This block slides up and down behind the optical axis of a microscope and carries stage and condenser. Datum: optical axis x = y = 0, y to the back, z above the bench, at travel zero.

- Fixed guide: front face y 70, z 58 to 158; 60° dovetail channel, 4.5 mm deep, 33 mm wide at its mouth including a 3 mm gib on the left (right edge at x 15)
- Travel: 12 mm down, 9 mm up, always fully inside the guide
- Stage plate: underside z 135; three M4 screws at y 60, x 0 and ±17
- Condenser bracket: back face y 50, z 76 to 112; two M4 screws at x 0, z 81.5 and 91
- Focus rack: seat y 74.3; two M2.5 screws at x -9.25, z 110.5 and 128.5; the pinion that holds the block up meshes with it at y 79.5 to 84.5
- Load: 35 N down at the optical axis, without play that shows in focus
- 5 to 40 °C; 2,000 pieces a year

Stage and condenser overhang this block to the front, so it must resist tipping. I make it 63.5 mm tall: 35 N, 82 mm in front of the pinion's middle, then presses on the ends of the tongue with about 35 x 82 / (2/3 x 63.5) = 68 N. At the bottom of the travel it still ends 1.5 mm above the guide's lower end.

It is milled from one piece of 6061 aluminium, so that dovetail, stage seat and condenser seat are true to each other, and hard anodised for sliding.

The tongue is 30 mm wide at its root and 4.3 mm deep. It stays 0.2 mm off the channel's floor, so that only the guide's front face and the flanks bear.

The body fills the 20 mm between guide and condenser bracket. The stage tips about its front edge, 10 mm before the screws, which pull with 35 x 50 / 10 = 175 N together. Their M4 threads are 11 mm deep, in the middle of the 20 mm.

The model, in CadQuery:

```python
"""Carriage."""

from math import radians, tan
import cadquery as cq

FILM = 0.005
PITCH = {2: 0.4, 2.5: 0.45, 3: 0.5, 4: 0.7}
DOVETAIL = 60
MODULE = 0.5
GUIDE_X = 25
GUIDE_Y = 70
WAY_X = 15
WAY_Y = 74.5
CARRIAGE_Y = 50
CARRIAGE_Z = 71.5
FOCUS_Z = 102
WORM_MODULE, WORM_D, WHEEL_TEETH, PINION_TEETH, WHEEL_X = 1, 12, 18, 45, 6
WHEEL_Z = FOCUS_Z + (WORM_D + WORM_MODULE * WHEEL_TEETH) / 2
RACK_X = WHEEL_X - MODULE * PINION_TEETH / 2
RACK_Z = WHEEL_Z + 2.5
RACK_SCREWS = [(RACK_X - 4, RACK_Z + z) for z in (-9, 9)]
STAGE_Z = 135
STAGE_SCREWS = [(x, 60) for x in (-17, 0, 17)]
BLOCK_SCREWS = (81.5, 91)


def tapped(d, depth, plane, points):
    """Blind metric threads and the drilled holes below them, sunk into the plane."""
    spots = cq.Workplane(plane).pushPoints(points)
    threads = spots.circle(d / 2).extrude(-depth)
    drilled = spots.circle((d - PITCH[d]) / 2).extrude(-(depth + 3 * PITCH[d]))
    return threads.union(drilled)


def dovetail(half, depth):
    """Corners of a dovetail that widens from its root at v = 0 to v = depth."""
    wide = half + depth / tan(radians(DOVETAIL))
    return [(-half, 0), (half, 0), (wide, depth), (-wide, depth)]


face = GUIDE_Y - FILM
height = STAGE_Z - CARRIAGE_Z
tongue = (
    cq.Workplane("XY", origin=(0, face, CARRIAGE_Z))
    .polyline(dovetail(WAY_X - 2 * FILM, WAY_Y - 0.2 - face))
    .close()
    .extrude(height)
)

top = cq.Plane(origin=(0, 0, STAGE_Z), xDir=(1, 0, 0), normal=(0, 0, 1))
front = cq.Plane(origin=(0, CARRIAGE_Y, 0), xDir=(1, 0, 0), normal=(0, -1, 0))
back = cq.Plane(origin=(0, WAY_Y - 0.2, 0), xDir=(-1, 0, 0), normal=(0, 1, 0))

result = (
    cq.Workplane("XY", origin=(0, CARRIAGE_Y, CARRIAGE_Z))
    .box(2 * GUIDE_X, face - CARRIAGE_Y, height, centered=(True, False, False))
    .union(tongue)
    .cut(tapped(4, 11, top, STAGE_SCREWS))
    .cut(tapped(4, 10, front, [(0, z) for z in BLOCK_SCREWS]))
    .cut(tapped(2.5, 7, back, [(-x, z) for x, z in RACK_SCREWS]))
)
```
